Motors travel and wait in stores, sometimes outdoors, with their power receptacle open. It needs a dust cap that a fitter can pull off by hand and that stays with the motor afterwards.

Measured from the top of the receptacle's flange, in mm:
- Shell: round, thread 31.75 across, standing 20 high.
- Flange: 38.1 square, with a screw in each corner on a 29.4 square. The screws' washers are 6 across and their heads stand 3.4 high.

The cap must hold on the thread through handling and transport without any tool or lock. It must resist sun, ozone and cold. It seals nothing while the motor runs, so swelling in oil doesn't matter. Make 20,000 a year.

Rubber can grip a thread simply by being stretched over it, and EPDM lasts outdoors. The bore is 31.05 mm, 0.7 mm under the thread.

The cap, its strap and a tether ring are one moulding, so there is nothing to assemble. The ring goes over the shell first and lies on the flange. The screw washers come within 17.8 mm of the centre, which leaves 35.6 mm between them. The ring grows as it is stretched over the thread: moulded 35.4 mm across, it would become about 36.0 mm and foul each washer by 0.2 mm. It is therefore moulded 34.5 mm across, which becomes 35.2 mm on the thread and passes. It is 1.5 mm thick, and the barrel starts 1 mm above it, so the two stay separate.

The barrel is 34.5 mm outside, a wall of 1.7 mm that stretches by hand. The lid is 38 mm across, with a tab 8 mm wide reaching 28 mm from the centre to pull on. The strap, 6 × 1.2 mm, bows outward from the lid's edge down to the ring. The mould parts along it, and a core draws out of the bore.

The barrel must rise 17.5 mm to clear the shell, which takes the lid's edge about 38 mm from the ring. A strap that kept close to the barrel would be only about 27 mm long. It would drag the ring up the thread and could take it off with the cap. The strap also leaves lid and ring level, and turning upright takes up to 2 mm more at each end, which makes 42 mm. So it bows out to 33 mm from the centre, which makes it about 43 mm long.

The model, in OpenSCAD:

```openscad
// Black cap. Dust cap with a pull tab, tethered by a strap to a ring; z = 0 is the receptacle's flange.

$fn = 180;
eps = 0.01;

LEAD_IN = 0.5;
POWER_SHELL = [38.1, 29.4, 31.75, 28];    // shell 20, thread 1 1/4-18 UNEF
SHELL_H = 20;
BLACK_LID_D = 38;
BLACK_BARREL_D = 34.5;
BLACK_DISC_D = 27;
BLACK_RING_D = 34.5;                      // free; 35.2 on the thread, to pass between the screws' washers
BLACK_LID_T = 2;
BLACK_SKIRT_Z = 2.5;
TAB_W = 8;
TAB_REACH = 28;
STRAP_W = 6;
STRAP_T = 1.2;
STRAP_OUT = 32.5;                         // so far out, the strap is 43 long and lets the barrel clear the shell
TAB_FILLET = 4;
EDGE_R = 0.6;

BLACK_BORE = POWER_SHELL[2] - 0.7;        // barrel and ring are stretched over the thread

top = SHELL_H + BLACK_LID_T;
rim = BLACK_LID_D / 2;
ring = BLACK_RING_D / 2;

function xy(p) = [p[0], p[1]];
function unit(v) = v / norm(v);

// Arc of radius r in the corner p between its neighbours a and b.
function corner(a, p, b, r, steps = 24) =
    let (u = unit(a - p), v = unit(b - p),
         half = acos(u * v) / 2,
         centre = p + unit(u + v) * r / sin(half),
         start = p + u * r / tan(half) - centre,
         from = atan2(start[1], start[0]),
         sweep = sign(cross(-u, v)) * (180 - 2 * half))
    [for (i = [0 : steps])
        let (angle = from + sweep * i / steps)
        centre + r * [cos(angle), sin(angle)]];

// A closed sketch through points; a third number rounds that corner.
module outline(points) {
    n = len(points);
    polygon([for (i = [0 : n - 1])
        each len(points[i]) < 3
            ? [points[i]]
            : corner(xy(points[(i + n - 1) % n]), xy(points[i]), xy(points[(i + 1) % n]), points[i][2])]);
}

// Disc as thick as the lid, its top edge rounded.
module lid_disc(r) {
    rotate_extrude()
        polygon(concat(
            [[0, SHELL_H], [r, SHELL_H]],
            [for (a = [0 : 7.5 : 90]) [r - EDGE_R + EDGE_R * cos(a), top - EDGE_R + EDGE_R * sin(a)]],
            [[0, top]]));
}

// Cutter for a hollow corner of the lid, flared to round the top edge.
module hollow(r) {
    rotate_extrude()
        polygon(concat(
            [[0, SHELL_H - eps], [r, SHELL_H - eps]],
            [for (a = [0 : 7.5 : 90]) [r + EDGE_R - EDGE_R * cos(a), top - EDGE_R + EDGE_R * sin(a)]],
            [[r + EDGE_R, top + eps], [0, top + eps]]));
}

module lid() {
    x = TAB_W / 2 + TAB_FILLET;
    y = -sqrt(pow(rim + TAB_FILLET, 2) - x * x);

    lid_disc(rim);

    // pull tab
    hull()
        for (reach = [rim / 2, TAB_REACH - TAB_W / 2])
            translate([0, -reach, 0])
                lid_disc(TAB_W / 2);

    // fillets between tab and rim
    difference() {
        translate([0, 0, SHELL_H])
            linear_extrude(BLACK_LID_T)
                polygon([[0, 0], [-x, y], [x, y]]);
        for (side = [-1, 1])
            translate([side * x, y, 0])
                hollow(TAB_FILLET);
    }
}

module strap() {
    high = top - 0.4;
    low = 0.15;
    knee = STRAP_OUT - 3.3;
    t = STRAP_T;

    rotate([90, 0, 90])
        linear_extrude(STRAP_W, center = true)
            outline([[rim - 2, high], [STRAP_OUT + 1, high, 4], [knee, low, 2], [ring - 1.1, low], [ring - 1.1, low + t],
                     [knee - 1, low + t, 2 - t], [STRAP_OUT - 0.5, high - t, 4 - t], [rim - 2, high - t]]);
}

union() {
    lid();
    translate([0, 0, top])
        cylinder(d = BLACK_DISC_D, h = 0.8, center = true);

    // barrel
    rotate_extrude()
        polygon([[BLACK_BORE / 2, BLACK_SKIRT_Z], [BLACK_BARREL_D / 2, BLACK_SKIRT_Z],
                 [BLACK_BARREL_D / 2, SHELL_H + eps], [BLACK_BORE / 2, SHELL_H + eps]]);

    // ring
    rotate_extrude()
        polygon([[BLACK_BORE / 2 + LEAD_IN, 0], [ring, 0], [ring, 1.5],
                 [BLACK_BORE / 2, 1.5], [BLACK_BORE / 2, LEAD_IN]]);

    strap();
}
```
